- Lines the sensor slot across the front of a robot's base, and holds the sensors steady.
- Datum: the axis of the slot's round back; x forward, y left, z up.
- The base's edges leave a slot with a back of radius 26. Its front lies at x = 58, its sides at y = ±253, its corners rounded by about 34.
- A 47 g lidar, 38 mm square and 33 tall, hangs from the ceiling at x = 17. It has M3 threads at ±12 mm both ways, for countersunk screws from above.
- Two small depth sensors are screwed to wedges, which are bonded under the ceiling at (25, ±150).
- Two brackets, 32 mm wide, are bonded to the round back at y = ±180.
- Three sensor leads enter through the back at y = 0 and ±150, in bushings for 8 mm holes.
- The lidar sees all round the front, so the slot's sides stay open.
- 15 a year.

The lidar needs a stiff ceiling and a clear view to the front and both sides. One sheet folded into a lying U does that: ceiling, round back and floor, open at both ends.

It is 1.5 mm aluminium 5052, laser-cut and rolled round a bar. This alloy takes the bend well, and a bar is the only forming tool. The outside radius of 25 mm leaves 1 mm all round to the base's edges, and the 47 mm opening leaves 14 mm under the lidar. At 500 mm wide, with 31 mm front corners, the liner stays just inside the base's outline.

An M3 countersink is 1.66 mm deep, more than the sheet. I let the heads stand 0.4 mm proud, so the cone ends inside the metal.

The lead holes sit 20 degrees above level in the round back, clear of the slot's floor.

The model, in FreeCAD:

```python
"""Slot liner. From the middle of the slot's round end."""

import FreeCAD as App
import Part
from FreeCAD import Vector

CLEAR = {3: 3.4, 4: 4.5, 5: 5.5, 6: 6.6, 8: 9}
SUNK_HEAD = "ISO10642"
HEADS = {SUNK_HEAD: {3: (6.72, 1.86, 2), 5: (11.2, 3.1, 3), 6: (13.44, 3.72, 4)}}
SLOT_X, SLOT_R = 278, 25  # the round back's axis, from the robot's origin as are LINER_X and LIDAR_X; the liner's outside radius
LINER_T, LINER_W, LINER_X, LINER_CORNER = 1.5, 500, 333, 31
DEPTH_Y = 150
LIDAR_X = 295
LIDAR_LEAD_ANGLE = 20
LINER_GROMMET = (8, 6, 10)


def both(value):
    return -value, value


def grid(xs, ys, zs=0):
    """Every point with one of these values on each axis."""
    xs, ys, zs = (v if isinstance(v, tuple) else (v,) for v in (xs, ys, zs))
    return [Vector(x, y, z) for y in ys for x in xs for z in zs]


def raised(places, by):
    return [p * App.Placement(Vector(0, 0, by), App.Rotation()) for p in places]


def holes(shape, places, d, depth):
    tool = Part.makeCylinder(d / 2, depth, Vector(0, 0, -depth))
    return shape.cut([tool.transformed(p.toMatrix()) for p in places])


def countersinks(shape, places, m, depth):
    d = HEADS[SUNK_HEAD][m][0]
    shape = holes(shape, places, CLEAR[m], depth)
    height = (d - CLEAR[m]) / 2
    tool = Part.makeCone(CLEAR[m] / 2, d / 2, height, Vector(0, 0, -height))
    return shape.cut([tool.transformed(p.toMatrix()) for p in places])


LIDAR_HOLES = grid(both(12), both(12))
LINER_HOLES = [App.Placement(Vector(LIDAR_X - SLOT_X, 0, SLOT_R) + p, App.Rotation()) for p in LIDAR_HOLES]
LINER_PROUD = 0.4  # the countersunk heads stand so far over the thin sheet
LINER_LEADS = raised([App.Placement(Vector(0, y, 0), App.Rotation(Vector(0, 1, 0), LIDAR_LEAD_ANGLE - 90))
                      for y in (-DEPTH_Y, 0, DEPTH_Y)], SLOT_R)

reach = LINER_X - SLOT_X
inner = SLOT_R - LINER_T


def at(x, z):
    return Vector(x, -LINER_W / 2, z)


profile = Part.Wire([
    Part.makePolygon([at(0, SLOT_R), at(reach, SLOT_R), at(reach, inner), at(0, inner)]),
    Part.Arc(at(0, inner), at(-inner, 0), at(0, -inner)).toShape(),
    Part.makePolygon([at(0, -inner), at(reach, -inner), at(reach, -SLOT_R), at(0, -SLOT_R)]),
    Part.Arc(at(0, -SLOT_R), at(-SLOT_R, 0), at(0, SLOT_R)).toShape(),
])
liner = Part.Face(profile).extrude(Vector(0, LINER_W, 0))

corners = [e for e in liner.Edges
           if abs(e.CenterOfMass.x - reach) < 1e-4 and abs(abs(e.CenterOfMass.y) - LINER_W / 2) < 1e-4]
liner = liner.makeFillet(LINER_CORNER, corners)

liner = countersinks(liner, raised(LINER_HOLES, LINER_PROUD), 3, 2 * LINER_T)
liner = holes(liner, raised(LINER_LEADS, 1), LINER_GROMMET[0], 4)

result = liner
Part.show(result)
```
